A lid with a foam gasket closes the hood over a robot's battery and electrics. The hood's four walls are 2 mm aluminium, too thin for a gasket to seal on. Design what goes between walls and lid. Datum: deck top, middle of the hood.

- The walls' tops form a rectangle 500 mm wide. Seen from the side they rise from 289 mm at the front (478 mm ahead) to a crest of 360 mm (413 mm ahead), then fall to 222 mm at 478 mm behind.
- The lid follows the same two slopes. Ten M4 screws hold it, 235 mm to each side, at 25, 240, 455, 670 and 885 mm along the slope behind the sharp crest of its outer face, which lies 366 mm up and 415 mm ahead.
- The gasket is 3 mm thick, squeezed to 2 mm, and must lie on an unbroken face.
- A battery of 320 × 300 mm must pass through.
- Drips and sun.
- Make 50 a year.

A gasket leaks first at joints in its seat, so the rim is one closed frame, not four strips. It is laser-cut from 2 mm 5052-H32 and bent once, at the crest, by about 56 degrees. Then it is welded on top of the four walls, which are aluminium too.

The band is 24 mm wide. That leaves an opening 452 mm wide, and the 320 × 300 mm battery passes with room for hands. The lid's screws fall 9 mm from the band's inner edge.

An M4 thread cut in 2 mm sheet would have fewer than three turns, and the lid comes off for service. Ten 5.4 mm holes therefore take clinch nuts.

The open edges are to be broken by 0.3 mm, since people reach in past them. The two edges that are welded to the end walls stay square. The rim is coated with the hood, with the nut holes masked.

CAD program (CadQuery, mm):

```python
"""Hood rim. Welded on the four walls, it gives the gasket an unbroken seat."""

import cadquery as cq

Z = cq.Vector(0, 0, 1)
SIDES = (1, -1)  # right, left
CLINCH_HOLE = {3: 4.2, 4: 5.4}
SHEET = 2
EDGE_BREAK = 0.3  # on the open cut edges of sheet pieces that are too large to tumble
HOOD_W, HOOD_Y, HOOD_BROW, HOOD_CREST, HOOD_TAIL = 500, 480, 296, (-415, 366), 228
HOOD_LINE = [(-HOOD_Y, HOOD_BROW), HOOD_CREST, (HOOD_Y, HOOD_TAIL)]
LID_SCREW_X = 235
LID_SCREW_RUN = range(25, 900, 215)
RIM_W = 24
LID_GAP = 2


def beside(points, gap):
    """The open polyline that runs gap to the left of points."""
    points = [cq.Vector(point) for point in points]
    normals = [Z.cross((b - a).normalized()) for a, b in zip(points, points[1:])]
    mitres = [(m + n) * (1 / (1 + m.dot(n))) for m, n in zip([normals[0], *normals], [*normals, normals[-1]])]
    return [point + mitre * gap for point, mitre in zip(points, mitres)]


def hood_line(depth, y):
    """Brow, crest and tail of the line that runs depth under the lid's top, from -y to y."""
    brow, crest, tail = beside(HOOD_LINE, -depth)
    return [
        brow + (crest - brow) * ((-y - brow.x) / (crest.x - brow.x)),
        crest,
        tail + (crest - tail) * ((y - tail.x) / (crest.x - tail.x)),
    ]


RIM_DEPTH = 2 * SHEET + LID_GAP
RIM_LINE = hood_line(RIM_DEPTH, HOOD_Y - SHEET)  # the top of the four walls


def band(lift, t, trim, width):
    """A sharply bent plate, t thick, that lies lift over the walls and ends trim short of them."""
    brow, crest, tail = beside(RIM_LINE, lift)
    line = [brow + (crest - brow).normalized() * trim, crest, tail + (crest - tail).normalized() * trim]
    return (
        cq.Workplane("YZ")
        .polyline([(p.x, p.y) for p in line + beside(line, t)[::-1]])
        .close()
        .extrude(width / 2, both=True)
    )


def at_middle(point):
    """The point of the section, on the hood's middle plane."""
    return cq.Vector(0, point.x, point.y)


# the bent sheet, with its inside and outside bend radius
inside, outside = (at_middle(beside(RIM_LINE, lift)[1]).toTuple() for lift in (0, SHEET))
rim = (
    band(0, SHEET, 0, HOOD_W)
    .edges(cq.selectors.NearestToPointSelector(inside))
    .fillet(SHEET)
    .edges(cq.selectors.NearestToPointSelector(outside))
    .fillet(2 * SHEET)
)

# the hood's opening
rim = rim.cut(band(-1, SHEET + 2, RIM_W, HOOD_W - 2 * RIM_W))

# all cut edges but the two weld seams; edges as long as SHEET cross the sheet, those as long as RIM_W are bend lines
seams = [at_middle(end) for end in RIM_LINE[::2]]
rim = (
    rim.edges()
    .filter(
        lambda e: all(abs(e.Length() - length) > 0.01 for length in (SHEET, RIM_W))
        and all((e.Center() - seam).Length > 0.01 for seam in seams)
    )
    .chamfer(EDGE_BREAK)
)

# lid screws, square to the lid and measured from its crest
crest, tail = cq.Vector(HOOD_LINE[1]), cq.Vector(HOOD_LINE[2])
way = (tail - crest).normalized()
lid = cq.Plane(origin=(0, crest.x, crest.y), xDir=(1, 0, 0), normal=(0, -way.y, way.x))
lid_holes = (
    cq.Workplane(lid)
    .pushPoints([(s * LID_SCREW_X, run) for run in LID_SCREW_RUN for s in SIDES])
    .circle(CLINCH_HOLE[4] / 2)
    .extrude(-(RIM_DEPTH + 1))
)

result = rim.cut(lid_holes)
```
